Between a 6 kg medical monitor and the block on which it tilts, an adapter is needed. Both are centred on it. The monitor's flat back has M4 threads, 10 mm deep, on the 100 mm VESA square; smaller screens with the 75 mm square should fit too. The block's face is 50 mm wide and 44 mm high, and four M5 screws come through it, 10 mm to each side and 14 mm above and below the centre. They reach 5 mm past the face and must not touch the monitor. The tilt joint slips before the moment passes 8 N m. It hangs in an operating theatre and is wiped often. Quantity: 50 a year.

A flat plate does this job, laser-cut from S235, tapped, tumbled and powder-coated.

The M5 screws set its thickness. They enter by 5 mm, so 6 mm of steel takes their whole length and keeps their tips 1 mm from the monitor. Steel also gives these short threads more strength than aluminium would. Under 8 N m, each of two screws 28 mm from the other pair is pulled with about 140 N. The monitor's screws, in rows 100 mm apart, load the plate with 80 N a row, 36 mm beyond the threaded rows. That is 2.9 N m, and the plate itself bends at about 4.5 MPa across a threaded row.

It is 116 mm square, which leaves 8 mm outside the centres of the 100 mm pattern. Both VESA patterns are plain 4.5 mm holes. Even the inner one, at 37.5 mm, lies outside the block, so a key reaches every monitor screw from behind.

The model, in build123d:

```python
"""Vesa plate, drawn lying flat: x runs to the side, y is up on the product, and z points from the monitor to the block."""

import math
from build123d import *

CLEAR = {3: 3.4, 4: 4.5, 5: 5.5, 6: 6.6, 8: 9}
BLOCK_SCREWS = [(y, z) for y in (-10, 10) for z in (-14, 14)]
VESA_T, VESA_SIZE = 6, 116
VESA_100, VESA_75 = ([(i * a / 2, j * a / 2) for i in (-1, 1) for j in (-1, 1)] for a in (100, 75))
Z = Vector(0, 0, 1)
CUT = Mode.SUBTRACT


def outline(corners, inset=0):
    """A face through corners (x, y) or (x, y, radius), drawn in by inset."""
    corners = [(Vector(c[0], c[1]), c[2] if len(c) > 2 else 0) for c in corners]
    if sum(a[0].cross(b[0]).Z for a, b in zip(corners, corners[1:] + corners[:1])) < 0:
        corners.reverse()
    runs = []
    for k, (at, radius) in enumerate(corners):
        come, go = (at - corners[k - 1][0]).normalized(), (corners[(k + 1) % len(corners)][0] - at).normalized()
        turn, inward = math.atan2(come.cross(go).Z, come.dot(go)), Z.cross(come + go).normalized()
        at, side = at + inward * (inset / math.cos(turn / 2)), math.copysign(1, turn)
        radius = max(radius - side * inset, 0.5) if radius else 0
        reach, rise = radius * abs(math.tan(turn / 2)), radius * (1 / math.cos(turn / 2) - 1)
        runs.append((at - come * reach, at + inward * (side * rise), at + go * reach))
    edges = []
    for (a, mid, b), (following, _, _) in zip(runs, runs[1:] + runs[:1]):
        edges += [Edge.make_three_point_arc(a, mid, b)] if (a - b).length > 1e-6 else []
        edges += [Edge.make_line(b, following)] if (b - following).length > 1e-6 else []
    return Face(Wire(edges))


def oblong(x0, x1, y0, y1, radius=0):
    return [(x0, y0, radius), (x1, y0, radius), (x1, y1, radius), (x0, y1, radius)]


def centred(length, width, radius=0, at=(0, 0)):
    return oblong(at[0] - length / 2, at[0] + length / 2, at[1] - width / 2, at[1] + width / 2, radius)


def upright(corners, z0, z1, mode=Mode.ADD, inset=0, on=Plane.XY):
    extrude(on.offset(z0) * outline(corners, inset), z1 - z0, dir=on.z_dir, mode=mode)


def rounds(d, points, way, length, mode=Mode.ADD):
    add([Solid.make_cylinder(d / 2, length, Plane(p, z_dir=way)) for p in points], mode=mode)


def holes(d, points, way, depth):
    rounds(d, points, way, depth, CUT)


def level(points, z):
    return [(p[0], p[1], z) for p in points]


with BuildPart() as part:
    upright(centred(VESA_SIZE, VESA_SIZE, 8), 0, VESA_T)
    holes(CLEAR[4], level(VESA_100 + VESA_75, 0), Z, VESA_T)
    holes(5, level(BLOCK_SCREWS, 0), Z, VESA_T)

result = part.part
```
